An 18 mm shaft leaves a dry tower through its 2 mm wall and carries a spray arch on the wet side. Spray must not follow it in. Your part holds the shaft seal, 18 × 30 × 7 mm, on the outside.

Datum is the wall's outer face, with a gasket on it that is 1.6 mm thick when squeezed. The wall has a 28.5 mm hole. Directly behind it stands a brass block with a 28 mm bore. The block must be centred on your part, and its front ball bearing (28 mm outside, inner ring 19.2 mm) starts 2 mm inside that bore. Water pressure pushes the bearing's outer ring toward you with 110 N, and nothing else holds it.

The block has three M4 threads on a 40 mm circle. Their button-head screws come from the wet side, each with a nylon washer, 9 mm across and 0.8 mm thick, that keeps spray out of its hole. On the wet side the arch's hub, 28 mm across, turns 16.5 mm from the wall, and the arch's tube passes 20 mm from it. The shaft swings 120° to and fro in soapy water.

Three jobs lie on one axis: hold the seal, centre the block, stop the bearing. One turned piece does all three, so they stay concentric. Acetal neither rusts nor minds soap.

The flange is 50 mm across and 14 mm long. With the gasket it reaches 15.6 mm from the wall and stays 0.9 mm clear of the hub. Its outer end has a 30 mm pocket that sinks the seal by 0.5 mm.

Behind the flange a 27.95 mm spigot, 5.6 mm long, passes gasket and wall and enters the block's bore by 2 mm. There its end meets the bearing. The 24 mm bore leaves the inner ring free, and the end face, 120 mm² inside its chamfer, takes the 110 N at 0.9 MPa.

Three 4.5 mm holes run through on the 40 mm circle. That leaves 2.75 mm of wall on either side of each, toward the seal and toward the outside. The screw heads, 7.6 mm across and 2.2 mm high, reach 18.6 mm from the wall on their washers. They stay 2.2 mm beside the hub and 1.4 mm short of the tube.

CAD program (CadQuery, mm):

```python
"""Seal housing. Its spigot passes the tower's wall, centres the swivel block and shuts the front bearing in.

z = 0 is the flange's back, which lies on the gasket, 1.6 mm outside the wall's face; Z points to the wet side.
"""

import cadquery as cq

GASKET_GAP = 1.6
BOLT_CIRCLE = 40
FLANGE_D = 50
EYE_D = 24
SMALL_BEARING = (12, 17.1, 28, 8)
SEAL = (18, 30, 7)
SEAL_HOUSING_L = 14
TOWER_WALL = 2
PILOT_L = 2
CLEAR = {3: 3.4, 4: 4.5, 5: 5.5, 6: 6.6, 8: 9}


def turned(profile):
    """A round piece, from the (diameter, z) corners of its half section."""
    return cq.Workplane("XZ").polyline([(d / 2, z) for d, z in profile]).close().revolve(360, (0, 0, 0), (0, 1, 0))


SEAT_D, SEAT_L = SMALL_BEARING[2:]
SPIGOT_L, SEAL_FROM = GASKET_GAP + TOWER_WALL + PILOT_L, SEAL_HOUSING_L - SEAL[2] - 0.5
SEAL_HOUSING_PROFILE = [(EYE_D, -SPIGOT_L), (SEAT_D - 1, -SPIGOT_L), (SEAT_D - 0.05, 0.5 - SPIGOT_L), (SEAT_D - 0.05, 0), (FLANGE_D, 0), (FLANGE_D, SEAL_HOUSING_L - 0.5), (FLANGE_D - 1, SEAL_HOUSING_L),
                        (SEAL[1] + 1, SEAL_HOUSING_L), (SEAL[1], SEAL_HOUSING_L - 0.5), (SEAL[1], SEAL_FROM), (EYE_D, SEAL_FROM)]

housing = (
    turned(SEAL_HOUSING_PROFILE)
    .copyWorkplane(cq.Workplane("XY", origin=(0, 0, SEAL_HOUSING_L)))
    .polarArray(BOLT_CIRCLE / 2, 180, 360, 3)
    .hole(CLEAR[4], SEAL_HOUSING_L)
)

result = housing
```
